Hydraulic cylinders on an underwater crawler are pinned between pairs of plates, and their eyes are much narrower than the gap. Something must keep each eye in the middle.

- Gap between the plates: 69.65 mm.
- Cylinder eye: 30 mm wide, 48 mm across, centred in the gap.
- Pin: stainless, 24.94 mm, pushed in from outside through plates, eye and spacers.
- The eye swings about 41 degrees at the hull's pins and 5 at the boom's, and must not bind.
- Side thrust below 1 kN; the cylinder's pull goes through the pin.
- Always wet, often sandy, no greasing.
- Two at each of four pins: 320 a year.

On each side of the eye there is (69.65 − 30)/2 = 19.8 mm to fill. A plain ring 19.5 mm long does it, and leaves 0.65 mm of play across the whole stack, so the eye swings freely even with paint on the plates.

The bore is 25.3 mm, 0.36 mm over the pin. The pin has to find its way through two plates, an eye and two rings in one push. Outside I take 34 mm: the end face then has about 310 mm2 inside its broken edges, so 1 kN presses with 3.2 MPa, and the ring stays well inside the eye's 48 mm.

It is 304 stainless, because paint would rub off against the swinging eye, and plain steel would rust onto the pin. Turned from bar and parted off, it takes one short cycle. All edges are broken by 0.5 mm.

CAD program (build123d, mm):

```python
"""Ram spacer."""

from build123d import *

PIN_D = 25
SPACER_L = 19.5


def outline(points):
    """A polygon; a third number rounds that corner."""
    with BuildSketch() as shape:
        Polygon(*[p[:2] for p in points], align=None)
        for x, y, *radius in points:
            if radius:
                fillet(shape.vertices().sort_by_distance((x, y, 0))[0], radius[0])
    return shape.sketch


def half_section(points):
    """(radius, z) points, ready to revolve about z."""
    return Plane.XZ * outline(points)


def bush_section(d, bore, length, edge=0.5):
    """A ring with its four edges broken."""
    r, b = d / 2, bore / 2
    return half_section([(b + edge, 0), (r - edge, 0), (r, edge), (r, length - edge), (r - edge, length), (b + edge, length), (b, length - edge), (b, edge)])


with BuildPart() as spacer:
    revolve(bush_section(34, PIN_D + 0.3, SPACER_L), Axis.Z)

result = spacer.part
```
